Dry nitrogen has to sweep across the bowl of a wafer developer while the lid is shut. Design the outlet that stands on the deck behind the bowl and blows forward.

Take the deck's top as datum. The deck is 3 mm stainless sheet with a 12.3 mm hole; an M12 × 1 nut, 6 mm high, goes on below. The supply is a 6 mm tube on a fitting with a 5 mm long M6 × 1 male thread, which enters from underneath. Gas should leave horizontally, 35 to 45 mm above the deck: higher than the bowl's rim at 4 mm and lower than the dispensing arm at 49 mm. The arm crosses the jet's path but never swings over the outlet itself: it stays at least 57 mm from the outlet's upright axis. The shut lid leaves 85 mm of height.

Flow is 5 to 50 l/min. Hands and wipes knock against the part, and developer (2.38% TMAH) splashes it. 30 a year.

A single 2 mm hole, 42 mm above the deck, makes the jet. At the lowest flow it still gives 5 l/min / 3.14 mm² = 27 m/s; left at the 5 mm of the supply bore, the outlet would give about 4 m/s.

The body is turned from 316L bar, which takes knocks and developer. A post 14 mm in diameter and 54 mm high has its top edge rounded to 3 mm for wiping. It widens to a 20 mm collar that covers the deck's hole.

Below the collar an M12 × 1 stem, 16 mm long, passes the deck and the nut and leaves 7 mm over. The M6 port is in its end. The 5 mm bore continues the port's own core diameter and stops just above the jet, so the top stays closed. The jet is drilled from the front only. The post is polished like the surface round it.

The model, in build123d:

```python
"""Purge post. Blows nitrogen across the bowl, toward -y."""

from build123d import *

G18 = 9.728  # pipe thread G1/8
PITCH = {3: 0.5, 4: 0.7, 5: 0.8, 6: 1, 8: 1, 12: 1, 20: 1, G18: 0.907}  # metric threads are fine from M8
PURGE_POST = (14, 54)
PURGE_BORE = 5
PURGE_JET = (2, 12)
STEM, STEM_COLLAR, STEM_PORT = (12, 16), 20, (6, 7)  # where nozzles pass through sheet
CUT = Mode.SUBTRACT
UP = (0, 0, 1)
DOWN = (0, 0, -1)
FRONT = (0, -1, 0)


def facing(way, x=0, y=0, z=0):
    """A place whose z axis points that way; on a wall, its y axis is up."""
    across = (1, 0, 0) if way[2] else Vector(UP).cross(Vector(way))
    return Location(Plane((x, y, z), across, way))


def rod(d, z0, z1, mode=Mode.ADD):
    with Locations((0, 0, (z0 + z1) / 2)):
        Cylinder(d / 2, abs(z1 - z0), mode=mode)


def holes(places, d, z0, z1):
    with Locations(*places):
        rod(d, z0, z1, CUT)


def drilled(places, d, depth):
    """Blind holes that end in the drill's point, entering against each place's z axis."""
    with Locations(*places):
        turned((0, 0), (0, -depth - 0.3 * d), (d, -depth), (d, 0), mode=CUT)


def tapped(places, m, depth):
    """Blind threads, drilled three pitches deeper."""
    drilled(places, m - PITCH[m], depth + 3 * PITCH[m])
    holes(places, m, -depth, 0)


def turned(*profile, mode=Mode.ADD):
    """Revolves (diameter, z) or (diameter, z, corner radius) about z."""
    with BuildSketch(Plane.XZ, mode=Mode.PRIVATE) as section:
        Polygon(*[(p[0] / 2, p[1]) for p in profile], align=None)
        for d, z, radius in (p for p in profile if len(p) > 2):
            fillet(section.vertices().sort_by_distance((d / 2, z, 0))[0], radius)
    add(Solid.revolve(section.sketch.face(), 360, Axis.Z), mode=mode)


def stem():
    """The profile of a threaded stem under its collar, which seats on z = 0."""
    d, length = STEM
    return (0, -length), (d - 1.6, -length), (d, 0.8 - length), (d, -2), (d - 1.6, -2), (d - 1.6, 0), (STEM_COLLAR, 0)


(d, h), (jet, down), port = PURGE_POST, PURGE_JET, facing(DOWN, z=-STEM[1])
with BuildPart() as post:
    turned(*stem(), (STEM_COLLAR, 7), (d, 9), (d, h, 3), (0, h))
    tapped([port], *STEM_PORT)
    drilled([port], PURGE_BORE, STEM[1] + h - down + jet)
    holes([facing(FRONT, z=h - down)], jet, 0, d)

result = post.part
```
